- Drives one rubber track of a small classroom robot, straight from a gearmotor's shaft.
- Shaft: 3 mm round, 2.5 mm across its flat, projecting 10 mm from the gearbox face. The first 2 mm are fully round. A bearing boss stands 0.6 mm out of that face.
- Track: its middle runs 11 mm from the gearbox face. The band is 14.6 mm wide and 2 mm thick, with two rows of inner lugs 2 mm high, 4.2 mm long at the base and 2.6 mm at the tip. A 3 mm gap separates the rows. Fitted pitch is 9.42 mm at the band's mid-thickness.
- The axle is 19 mm above the floor.
- Torque: 29 mN·m when turning on the spot, 190 mN·m if the track jams. Side load on the shaft: 30 N.
- Must not come off in use.
- Indoor use, 1,000 a year.

The axle height less the 2 mm band gives 34 mm over the teeth. The band's middle then runs at 36 mm, and π × 36 / 9.42 gives 12 teeth. Moulded ABS makes two rows of them, with a guide flange between, in one shot.

The flange is 2.2 mm thick, so it has 0.4 mm each side in the track's gap. Its chamfered edges find their way between the lugs. The gate sits on a flat sunk 0.5 mm into the flange, where its mark can't touch the band.

A 7.4 mm hub reaches inward to 1.3 mm from the gearbox face, which puts the bore on all 8 mm of the shaft's flat. That part has no draft. Three ribs, crushed 0.1 mm by the shaft, hold the sprocket on.

Turning loads the flat with about 6 MPa. A jammed track at full stall gives 190 / (8 × 1.118² / 2) = 38 MPa, close to yield, so that needs a test.

The part in build123d (millimetres):

```python
"""Drive sprocket.

z = 0 is the track's middle, 11 mm from the gearbox face; +z points away from the motor.
TRACK_Y and MOTOR_Y are the distances of the track's middle and the gearbox face from the robot's middle.
"""

import math
from build123d import *

TRACK_Y = 65
LEAD_IN, LEAD_IN_H = 0.6, 1.2  # chamfers by which the guide flange finds its way between the lugs
SPROCKET_D, SPROCKET_W, SPROCKET_TEETH = 34, 12, 12
DRUM_D, DISH_D, DISH_FLOOR_D, WEB_T, GUIDE_T = 27, 22.6, 22, 1.8, 2.2
TOOTH_ROOT, TOOTH_TIP, TOOTH_SPAN = 3.6, 2.2, 9.6
HALF_TOOTH = 180 / SPROCKET_TEETH
GATE_SINK, GATE_FLAT = 0.5, 5  # a flat on the guide flange keeps the gate's mark off the track
HUB_D = 7.4
HUB_IN = 9.7
DRIVE_HUB_OUT = 4.5
SHAFT_D, SHAFT_FLAT, SHAFT_L, SHAFT_ROUND = 3, 2.5, 10, 2  # N20 gearmotor's D-shaft
BORE_PLAY, CRUSH, CRUSH_RIB_D = 0.02, 0.1, 0.8  # three ribs in the drive sprocket's bore are crushed by the shaft
DRAFT = 1
MOTOR_Y = 54
SHAFT_TIP = MOTOR_Y + SHAFT_L - TRACK_Y  # along the drive sprocket's axis
LOW = (Align.CENTER, Align.CENTER, Align.MIN)


def sprocket_tooth():
    """One tooth, from the middle of the guide flange outward, with its draft."""
    with BuildPart() as tooth:
        for z in (0, TOOTH_SPAN / 2):
            less = z * math.tan(math.radians(DRAFT))
            root, tip = DRUM_D / 2 - 1, SPROCKET_D / 2 - less
            with BuildSketch(Plane.XY.offset(z)) as flank:
                Polygon((root, less - TOOTH_ROOT / 2), (tip - 0.02, less - TOOTH_TIP / 2), (tip - 0.02, TOOTH_TIP / 2 - less), (root, TOOTH_ROOT / 2 - less), align=None)
                fillet(flank.vertices().group_by(Axis.X)[-1], 0.8 - less)
        loft(ruled=True)
    return tooth.part


def sprocket_blank(hub_out):
    """Dished web, rim, guide flange and two rows of teeth; +z is the outer side."""
    lean, half = math.tan(math.radians(DRAFT)), SPROCKET_W / 2
    tip, drum, hub, tooth = SPROCKET_D / 2, DRUM_D / 2, HUB_D / 2, sprocket_tooth()
    with BuildPart() as blank:
        with BuildSketch(Plane.XZ) as section:
            rim = [(hub, WEB_T / 2), (DISH_FLOOR_D / 2, WEB_T / 2), (DISH_D / 2, half), (drum - half * lean, half), (drum, GUIDE_T / 2),
                   (tip - LEAD_IN_H, GUIDE_T / 2), (tip, GUIDE_T / 2 - LEAD_IN)]
            Polygon((0, -HUB_IN), (hub - HUB_IN * lean, -HUB_IN), *[(r, -z) for r, z in rim], *rim[::-1], (hub - hub_out * lean, hub_out), (0, hub_out), align=None)
            fillet([v for v in section.vertices() if abs(v.X - DISH_FLOOR_D / 2) < 0.01], 1)
            fillet([v for v in section.vertices() if min(abs(v.X - hub), abs(v.X - drum)) < 0.01], 0.5)
            fillet([v for v in section.vertices() if abs(abs(v.Y) - half) < 0.01], 0.4)
        revolve(axis=Axis.Z)
        with Locations((tip, 0)):
            Box(2 * GATE_SINK, GATE_FLAT, GUIDE_T, mode=Mode.SUBTRACT)
        with PolarLocations(0, SPROCKET_TEETH, start_angle=HALF_TOOTH):
            add([tooth, Rot(180, 0, 0) * tooth])
    return blank.part


def d_section(d, flat):
    with BuildSketch() as section:
        Circle(d / 2)
        with Locations((0, flat - d / 2)):
            Rectangle(d, d, align=(Align.CENTER, Align.MIN), mode=Mode.SUBTRACT)
    return section.sketch


blank, bore = sprocket_blank(DRIVE_HUB_OUT), d_section(SHAFT_D + BORE_PLAY, SHAFT_FLAT + BORE_PLAY)
stop = SHAFT_TIP - SHAFT_L + SHAFT_ROUND  # where the shaft's flat ends
with BuildPart() as sprocket:
    add(blank)
    extrude(Pos(0, 0, SHAFT_TIP) * bore, -HUB_IN, mode=Mode.SUBTRACT)  # no draft, so that the whole flat bears
    extrude(Pos(0, 0, SHAFT_TIP) * bore, HUB_IN, taper=-DRAFT / 2, mode=Mode.SUBTRACT)
    with Locations((0, 0, -HUB_IN)):
        Cone(SHAFT_D / 2 + 0.4, SHAFT_D / 2 + 0.15, HUB_IN + stop, align=LOW, mode=Mode.SUBTRACT)
    with BuildSketch(Plane.XY.offset(SHAFT_TIP)):
        with PolarLocations((SHAFT_D + CRUSH_RIB_D) / 2 - CRUSH, 3, start_angle=270):
            Circle(CRUSH_RIB_D / 2)
    extrude(amount=stop + 1 - SHAFT_TIP)

result = sprocket.part
```
